A robot's front base skin is held near each side seam by one M5 screw, driven forward from behind. This part gives the screw something to bite in. Datum: the base's vertical axis at the screw's height; x to the side, -y forward.

- Fixed without visible marks to the inside of a 3 mm ABS skin, which is a cylinder of 202 mm inner radius here.
- Screw axis at x = 180, parallel to y. A 16 mm wide steel bracket clamps against the part at y = -24.7.
- The screw reaches about 6 mm past the bracket, and is undone each time the skin comes off.
- A steel plate lies 15 mm below the screw's axis.
- Load: dragging the braked robot by its skin takes about 130 N, half of it here.
- 600 a year, the left and right ones interchangeable if possible.

The part has to be bonded, so I make it of ABS, the skin's own plastic. Its outer face follows the skin at a radius of 201.92 mm, which leaves 0.08 mm for adhesive. That face is about 46 mm long and 20 mm high, so 65 N shears it with only 0.07 MPa. The pull acts some 20 mm inside the bond and tries to peel it. The length along the wall resists that, and the body tapers forward to about 3.5 mm because little load is left there.

Repeated screwing would wear a thread in plastic, so a 6 mm hole, 10 mm deep, takes an M5 threaded insert 8 mm long. Half the height is 10 mm, which stays 5 mm above the plate.

The outline is the same through the whole thickness. It can be routed from plate without a tool of its own, and turned over it serves the other side.

CAD program (CadQuery, mm):

```python
"""High lug. Bonded inside the front shell, near the seam; its screw comes from behind. The origin is on the base's axis."""

import cadquery as cq

FORMED_WALL = 3
SEAM = 0.3
BOND = 0.08
BASE_R = 205
BRACKET_R = 187
FRONT_BRACKETS = [(-180, -10), (180, -10)]
SHELL_BRACKET_W = 16
LUG_H, LUG_L, LUG_INSERT = 20, 45, (5, 6, 8)  # the insert's thread, outside and length

BONDED_R = BASE_R - FORMED_WALL - BOND
LUG_X, LUG_Y = FRONT_BRACKETS[1][0], FRONT_BRACKETS[1][1] + BRACKET_R + FORMED_WALL + SEAM - BASE_R

inner = LUG_X - SHELL_BRACKET_W / 2
part = (
    cq.Workplane("XY")
    .polyline([(inner, LUG_Y), (inner, LUG_Y - 14), (LUG_X + 6, LUG_Y - LUG_L), (BASE_R, LUG_Y - LUG_L), (BASE_R, LUG_Y)])
    .close()
    .extrude(LUG_H / 2, both=True)
    .intersect(cq.Workplane("XY").circle(BONDED_R).extrude(LUG_H, both=True))
    .copyWorkplane(cq.Workplane("ZX", origin=(LUG_X, LUG_Y, 0)))
    .hole(LUG_INSERT[1], LUG_INSERT[2] + 2)
)

result = part
```
